Each stern thruster of an underwater vehicle sits on an arm that sticks out behind the hull. Twenty arms a year, two a vehicle.

Coordinates for the port one: x from the centreline, y aft from the nose, z up. The motor has a flat foot at z 321, with its axis 77 mm above. Going aft, the axis leans 8 degrees toward the centreline. M10 threads open downward in two pairs, 32 mm apart square to the axis, centred at (396.6, 2,559.3) and (424.6, 2,360.3). The propeller's duct begins 33 mm behind the aft pair's centre.

The hull offers two welded aluminium 6061 plates: a rib whose aft face is at y 2,072, and the transom, y 2,222 to 2,235, which can be slotted for you. A tunnel pipe fills the space inboard of x 300. A 12.7 mm web of the same alloy stands on edge under the arm at x 372.5, welded to it and to the transom. It runs aft to y 2,520, 54 mm deep at the transom and 12 mm at its end.

The thruster pushes 1,200 N either way. It weighs 25 kg, centred near y 2,490; allow 2 g in air. Its propeller has three blades and turns at up to 1,400 rpm, and the arm must not resonate with the shaft.

The arm is one flat plate that passes through the transom and butts on the rib, 150 mm further in. Two supports that far apart hold the bending; a bracket on the transom's face alone would leave it all to one weld.

I take 19 mm plate of 6061-T6, which welds to the hull's plates. At the transom the arm is 105 mm wide: 105 x 19.05² / 6 = 6,350 mm3. In air the thruster bends it by 490 N x 255 mm = 125 N m, or 20 MPa; full thrust, 87 mm above the plate's middle, gives 104 N m and 16 MPa.

The plate alone bears this, but is too soft. Held at the transom, it has 3 x 69,000 x 60,500 / 255³ = 755 N/mm under the thruster's 25 kg: 28 Hz in air. The hull's give and the water that moves along bring that down to the shaft's 23 turns a second. The web under the arm lifts it to about 40 Hz, so the thruster must not run before the web is welded on. The three blades still meet 40 Hz at 800 rpm: the drives skip 720 to 880.

The inner edge at x 320 clears the pipe by 20 mm. Behind the hull the outline turns to follow the motor's axis and narrows to 76 mm, so that less plate stands in the propeller's inflow. It stops 12 mm ahead of the duct. Laser cutting makes the slanted outline at no extra cost. The four 11 mm holes are drilled in a jig after welding, since they set the motor's direction.

CAD program (build123d, mm):

```python
"""Motor arm."""

import math
from functools import cache
from typing import NamedTuple
from build123d import *

TRANSOM = 2235
PLATE = 12.7
HEAVY = 19.05
STERN_RIB = 2066
ARM_X = (320, 425)
ARM_ROOT = 2300


class Motor(NamedTuple):
    od: float  # sleeve
    bore: float  # the sleeve's, round the stator
    spigot: float
    winding: float
    stack: float
    stator_bore: float
    gap: float
    rotor_bore: float
    journal: float
    track: float  # under the seal and the propeller
    shoulder: float  # the rotor's
    race: float  # ball bearing's outside
    wide: float
    inner_ring: float
    bore_clip: tuple  # DIN 472: thickness, groove, groove width, lug, web, hole, gap
    shaft_clip: tuple  # DIN 471: the same
    wave: tuple  # wave washer behind the tail bearing: outside, bore, sheet, working height
    seal: float
    cord: tuple  # O-ring: bore, cord, groove, groove width
    relief: tuple  # the sleeve is bored wider as far as its screw holes, which the O-ring passes free: diameter, depth
    collar: float
    collar_l: float
    flat: float
    step: tuple  # shoulder that carries shroud or duct: diameter, z
    pilot: tuple  # diameter, z of the nose
    mount: tuple  # screws in the shoulder: thread, circle, count
    screw: tuple  # radial screws: thread, count, distance from the sleeve's end
    chamber: float
    body: float
    port: float
    dome: float
    cap_screw: tuple  # circle, count
    hub: tuple  # propeller hub: diameter, from, to
    short: float  # the shaft ends so far under the spinner
    pin: tuple
    spinner: float
    end_screw: float

    @property
    def length(self):
        return 2 * (self.spigot + 3 + self.winding) + self.stack

    @property
    def stack_z(self):
        return -(self.length + self.stack) / 2

    @property
    def bearing_z(self):
        return -self.spigot + 2 * self.bore_clip[0] + 2

    @property
    def tail_bearing_z(self):
        return -self.length + self.spigot - self.wide

    @property
    def spring_z(self):
        return self.tail_bearing_z - self.wave[3] + SPRING_PRESS

    @property
    def clip_z(self):
        return self.bearing_z - self.bore_clip[0] - PAIR_PLAY

    @property
    def back(self):
        return -self.length - self.body

    @property
    def port_z(self):
        return -self.length - self.body / 2 - 1

    @property
    def pin_z(self):
        return self.hub[1] + self.pin[0] / 2 + 1


STERN = Motor(od=152, bore=140, spigot=20, winding=12, stack=90, stator_bore=104, gap=0.8, rotor_bore=32, journal=25, track=24, shoulder=36, race=52, wide=15, inner_ring=33.6,
              bore_clip=(2, 55, 2.15, 6.7, 4.7, 2.5, 7.6), shaft_clip=(1.2, 23.9, 1.3, 4.4, 3, 2, 4.2), wave=(51.6, 43.5, 0.6, 2.4),
              seal=40, cord=(135, 3, 135.2, 3.6), relief=(141.6, 10.3),
              collar=165, collar_l=30, flat=77, step=(120, 48), pilot=(74, 85), mount=(6, 96, 6), screw=(5, 6, 7), chamber=106, body=50, port=24,
              dome=42, cap_screw=(138, 6), hub=(70, 87, 137), short=2, pin=(8, 50), spinner=22, end_screw=8)
SPRING_PRESS, PAIR_PLAY = 0.2, 0.15  # how far the wave washer is pressed below its working height; end play of the bearing pair
FOOT_SCREW = 16
DUCT_FRONT, TOE = (392, 2592, 398), 8
ARM_TOP = DUCT_FRONT[2] - STERN.flat
CLEAR = {3: 3.4, 4: 4.5, 5: 5.5, 6: 6.6, 8: 9, 10: 11, 24: 26}
SIDES = (1, -1)
UP = Vector(0, 0, 1)


def sin(degrees):
    return math.sin(math.radians(degrees))


def cos(degrees):
    return math.cos(math.radians(degrees))


def seat(at, out, across=None):
    """A place on a face: z points out of it."""
    return Plane(Vector(at), x_dir=across, z_dir=Vector(out)).location


def outline(*corners, on=Plane.XY):
    """A closed outline. A third number rounds its corner, or breaks it if it is negative."""
    with BuildSketch() as sketch:
        Polygon(*[corner[:2] for corner in corners], align=None)
        for a, b, *size in corners:
            if size and size[0]:
                vertex = sketch.vertices().sort_by_distance((a, b, 0))[0]
                fillet(vertex, size[0]) if size[0] > 0 else chamfer(vertex, -size[0])
    return on * sketch.sketch


class Bore(NamedTuple):
    kind: str
    at: Location
    size: float
    depth: float
    lead: float  # how far it starts above its seat, on a sloping face
    threaded: float = 0


HOLE_TABLE = []  # the holes of the pieces built so far, as a drawing lists them


def holes(places, entry, *profile):
    HOLE_TABLE.extend(Bore(entry[0], at, *entry[1:]) for at in places)
    tool = Solid.revolve(Face(Wire.make_polygon([(0, d / 2, z) for d, z in profile])), 360, Axis.Z)
    with Locations(*places):
        add(tool, mode=Mode.SUBTRACT)


def drill(places, d, depth, lead=0, kind="drill"):
    holes(places, (kind, d, depth, lead), (0, lead), (d, lead), (d, -depth), (0, -depth))


def stern_seat(side):
    """A stern motor's own frame: toed in aft, with its flat foot down."""
    way = Vector(-side * sin(TOE), cos(TOE), 0)
    return seat(Vector(side * DUCT_FRONT[0], *DUCT_FRONT[1:]) - way * STERN.step[1], way, UP.cross(way))


def motor_feet(z, depth=0):
    return [seat((side * FOOT_SCREW, -STERN.flat - depth, z), (0, -1, 0)) for side in SIDES]


def arm_bolts(side):
    return [stern_seat(side) * at for z in (STERN.collar_l / 2, STERN.port_z) for at in motor_feet(z, HEAVY)]


@cache
def make_motor_arm():
    """The other side's is this one turned over."""
    edge = lambda x, z: tuple((stern_seat(1) * Pos(x, 0, z)).position)[:2]
    (inner, outer), root = ARM_X, STERN_RIB + PLATE / 2
    with BuildPart() as arm:
        extrude(outline((inner, root), (outer, root), (outer, TRANSOM + 8, 8), (*edge(-38, STERN.back), 30), (*edge(-38, STERN.collar_l + 6), 15),
                        (*edge(38, STERN.collar_l + 6), 15), (inner, ARM_ROOT, 60), on=Plane.XY.offset(ARM_TOP)), HEAVY, dir=-UP)
        drill(arm_bolts(1), CLEAR[10], HEAVY)
    return arm.part


result = make_motor_arm()
```
